The front bar of this tracked mower takes the knocks from gate posts and walls, and also anchors the ram of a snow blade; 500 are needed a year, for wet and salty work. It bolts to an upright frame face 592 mm wide with M10 bolts at 211 and 256 to each side of the middle; from that face at bolt height, the ram's pin lies 37 ahead and 30 below, between two plates at the bar's middle, and pulls with 2,500 N forward and 43° downward. The tracks behind the bar reach 465 to each side and 9 mm ahead of the frame face, and the bar must not widen the machine or hook on things as it turns.

A bar that only guards could be light, but the ram's pull sets the section. I take S235 box tube of 40 × 20 × 2, standing upright. Between the inner bolts it spans 422 mm. The ram gives 110 MPa if the bolt pairs hold the ends stiff and about 215 if they don't, so the margin to 235 is thin but there.

The tube's front is 20 mm ahead of the frame, 11 ahead of the tracks. Both ends sweep back through 90° on a radius of 70, then run 18 mm straight, so nothing catches. Overall it is 900 wide, inside the tracks' 930.

An M10 bolt would crush a 2 mm wall. So the front wall has 11 mm holes for the bolts, and the rear wall 16.1 mm holes that take spacer tubes.

The model, in CadQuery:

```python
"""Bumper. x points forward, y left and z up; the origin is the centre of the tube at the bar's middle, at bolt height and 10 ahead of the frame's face."""

import cadquery as cq

SIDES = (-1, 1)
TUBE_WALL = 2
CLEAR = {3: 3.4, 4: 4.5, 5: 5.5, 6: 6.6, 8: 9, 10: 11, 12: 12.5}
PLAY = 0.2
BUMPER_T = 20
BUMPER_H = 40
BUMPER_STRAIGHT = 370
BUMPER_R = 70
BUMPER_TAIL = 18
BUMPER_BOLTS = (211, 256)
SPACER_D = 16

end = BUMPER_STRAIGHT + BUMPER_R
path = (
    cq.Workplane("XY")
    .moveTo(-BUMPER_R - BUMPER_TAIL, -end)
    .lineTo(-BUMPER_R, -end)
    .tangentArcPoint((0, -BUMPER_STRAIGHT), relative=False)
    .lineTo(0, BUMPER_STRAIGHT)
    .tangentArcPoint((-BUMPER_R, end), relative=False)
    .lineTo(-BUMPER_R - BUMPER_TAIL, end)
    .wire()
)

bore = (
    cq.Sketch()
    .rect(BUMPER_T - 2 * TUBE_WALL, BUMPER_H - 2 * TUBE_WALL)
    .vertices()
    .fillet(TUBE_WALL)
    .reset()
)
profile = (
    cq.Sketch()
    .rect(BUMPER_T, BUMPER_H)
    .vertices()
    .fillet(2 * TUBE_WALL)
    .reset()
    .face(bore, mode="s")
)

spots = [(s * y, 0) for s in SIDES for y in BUMPER_BOLTS]
bolt_holes = cq.Workplane("YZ").pushPoints(spots).circle(CLEAR[10] / 2).extrude(BUMPER_T)
spacer_holes = cq.Workplane("YZ").pushPoints(spots).circle((SPACER_D + PLAY / 2) / 2).extrude(-BUMPER_T)

bumper = (
    cq.Workplane("YZ", origin=(-BUMPER_R - BUMPER_TAIL, -end, 0))
    .placeSketch(profile)
    .sweep(path)
    .cut(bolt_holes)
    .cut(spacer_holes)
)

result = bumper
```
